Hydraulic hoses run along the arm and chassis of a demolition robot, and rubble catches on them. We need a guide that holds a slit rubber block against a flat steel plate, 6 to 8 mm thick.

The block is 66 mm wide and stands 55 mm high off the plate, with 6 mm radii on its two top corners. Between its two end flanges it is 14 mm long; the flanges measure 70 x 57 mm. The hoses pass through it 36 mm above the plate.

Allow for a snagged hose pulling 500 N along its run at that height. The block must go in after painting and come out again when a hose is changed. We use 1,800 guides a year.

The block sets the inside: 66 mm wide, 55 high, with 6 mm bends. I make the guide a plain hoop, open toward the plate, and weld its two feet down. The slit block is then squeezed in from one end, and its flanges keep it there.

A 14 mm strip fills the space between the flanges. In 3 mm sheet the hoop is 72 mm wide and 58 high outside, so it stands 1 mm proud of the flanges all round and takes the knocks before the rubber does.

The 500 N pull acts 36 mm up and bends the two legs on their 14 mm depth: 500 × 36 / (2 × 3 × 14² / 6) = 92 MPa at the feet. Mild steel S235 carries that and welds easily. Each guide is a laser-cut strip with two bends, with no holes and no screws to shake loose.

The part in build123d (millimetres):

```python
"""Hose guide."""

import math
from build123d import *

def polar(r, angle, about=(0, 0)):
    return about[0] + r * math.cos(math.radians(angle)), about[1] + r * math.sin(math.radians(angle))


def heading(a, b):
    return math.degrees(math.atan2(b[1] - a[1], b[0] - a[0]))


def wrapped(*circles):
    """The outline that runs anticlockwise round circles (x, y, r); a negative r is a hollow, none a corner."""
    circles = [(*c, 0)[:3] for c in circles]
    pairs = list(zip(circles, circles[1:] + circles[:1]))
    ways = [heading(a, b) + math.degrees(math.asin((a[2] - b[2]) / math.dist(a[:2], b[:2]))) - 90 for a, b in pairs]
    edges = []
    for k, (a, b) in enumerate(pairs):
        if a[2]:
            turn = (ways[k] - ways[k - 1]) % math.copysign(360, a[2])
            edges.append(Edge.make_three_point_arc(*(polar(a[2], ways[k - 1] + turn * f, a) for f in (0, 0.5, 1))))
        edges.append(Edge.make_line(polar(a[2], ways[k], a), polar(b[2], ways[k], b)))
    return Face(Wire(edges))


def outline(*corners):
    """A polygon whose corners (x, y, r) are rounded."""
    circles = []
    for before, here, after in zip(corners[-1:] + corners, corners, corners[1:] + corners[:1]):
        turn = (heading(here, after) - heading(before, here) + 180) % 360 - 180
        r = math.copysign((*here, 0)[2], turn)
        circles.append((*polar(r / math.cos(math.radians(turn / 2)), heading(before, here) + 90 + turn / 2, here), r))
    return wrapped(*circles)


def rect(x0, x1, y0, y1, r=0):
    return outline((x0, y0, r), (x1, y0, r), (x1, y1, r), (x0, y1, r))


def slab(sketch, z0, z1, plane=Plane.XY, mode=Mode.ADD):
    """Extrudes one sketch or several from z0 to z1 above their plane."""
    faces = [plane.offset(z0).location * f for f in (sketch if isinstance(sketch, list) else [sketch])]
    extrude(faces, z1 - z0, dir=plane.z_dir, mode=mode)


def fold(plane, a, b, angle, t, r, flange):
    """Bends the sheet on plane at its edge a to b (metal to the right), and adds a flange: a length or a sketch.
    Gives the flange's plane, with x along the bend and y away from it."""
    start, end = plane.from_local_coords(a), plane.from_local_coords(b)
    edge = Plane(start, end - start, plane.z_dir)
    axis = Axis(edge.from_local_coords((0, 0, t + r if angle > 0 else -r)), edge.x_dir * math.copysign(1, angle))
    revolve(edge.location * Plane.XZ.location * rect(0, math.dist(a, b), 0, t), axis, abs(angle))
    beyond = Plane(axis.position + (start - axis.position).rotate(Axis((0, 0, 0), edge.x_dir), angle), edge.x_dir,
                   edge.z_dir.rotate(Axis((0, 0, 0), edge.x_dir), angle))
    slab(flange if isinstance(flange, Face) else rect(0, math.dist(a, b), 0, flange), 0, t, beyond)
    return beyond


def strip(corners, t, r, height):
    """A flat bar on edge, bent in plan; the corners lie on its left face. Gives the plane of each straight."""
    turns = [(heading(b, c) - heading(a, b) + 180) % 360 - 180 for a, b, c in zip(corners, corners[1:], corners[2:])]
    setbacks = [0, *((r + t * (turn < 0)) * math.tan(math.radians(abs(turn) / 2)) for turn in turns), 0]
    runs = [math.dist(a, b) - s - e for a, b, s, e in zip(corners, corners[1:], setbacks, setbacks[1:])]
    planes = [Plane((*corners[0], height), (0, 0, -1), (*polar(1, heading(*corners[:2]) - 90), 0))]
    slab(rect(0, height, 0, runs[0]), 0, t, planes[0])
    for turn, run, onward in zip(turns, runs, runs[1:]):
        planes.append(fold(planes[-1], (0, run), (height, run), -turn, t, r, onward))
    return planes


with BuildPart() as part:
    strip([(-36, 0), (-36, 58), (36, 58), (36, 0)], 3, 6, 14)

result = part.part
```
